As a fan tray slides home, two of these find the holes for 5 mm pins in a flat adapter before the electrical connector does, whose shroud stands 8 mm out of the tray's rear wall. Each pin is fixed in that wall, a 1 mm steel sheet, on the floor of a dimple that is 9 mm wide and sunk 1.5 mm, with a 4.1 mm hole; the wall itself must still meet the adapter. At worst one pin takes the tray's whole weight, 31 N, sideways at its tip, in air at up to 60 °C. Yearly need: 20,000.

The pin must lead the shroud with some margin, so it stands 14 mm out of the wall, 6 mm ahead of it. Its last 4 mm taper from 5 to 2.8 mm, which lets it find the hole when the tray is about 1 mm off.

A plain pin in 1 mm sheet would rock. I give it a collar, 8 mm across and 1.2 mm high, that stands on the dimple's floor, and rivet the neck over on the other side. The collar ends 0.3 mm below the wall's face, so the wall lands on the adapter first.

The neck is the weak section: 31 N x 15.5 mm on 4.1 mm gives about 70 MPa, even if the collar helped nothing. Soft C10C steel is strong enough for that, rivets well, and can be cold headed at this number. It is zinc plated.

CAD program (CadQuery, mm):

```python
"""Guide pin, drawn as riveted; before that its neck is straight and about 2.5 long.

z = 0 is the inner face of the dimple's floor; the wall's outer face lies at z = 2.5.
"""

import cadquery as cq

PAN_T = 1
PIN_D = 5
PIN_L = 14
PIN_COLLAR = 8
PIN_COLLAR_H = 1.2
PIN_NECK, RIVET_D, RIVET_H = 4.1, 5.6, 0.9
DIMPLE_H = 1.5


def turned(*points):
    """A solid of revolution about z from its (radius, z) outline."""
    return cq.Workplane("XZ").polyline(points).close().revolve(360, (0, 0), (0, 1))


def pin_outline():
    """From the root of its neck to its point; the collar stands on the floor of its dimple."""
    r, collar, top, tip = PIN_D / 2, PIN_COLLAR / 2, PAN_T + PIN_COLLAR_H, PAN_T + DIMPLE_H + PIN_L
    return [(collar, PAN_T), (collar, top - 0.3), (collar - 0.3, top), (r, top), (r, tip - 4), (r - 1.1, tip), (0, tip)]


result = turned((0, -RIVET_H), (RIVET_D / 2 - 0.6, -RIVET_H), (RIVET_D / 2, -0.3), (RIVET_D / 2, 0), (PIN_NECK / 2, 0), (PIN_NECK / 2, PAN_T), *pin_outline())
```
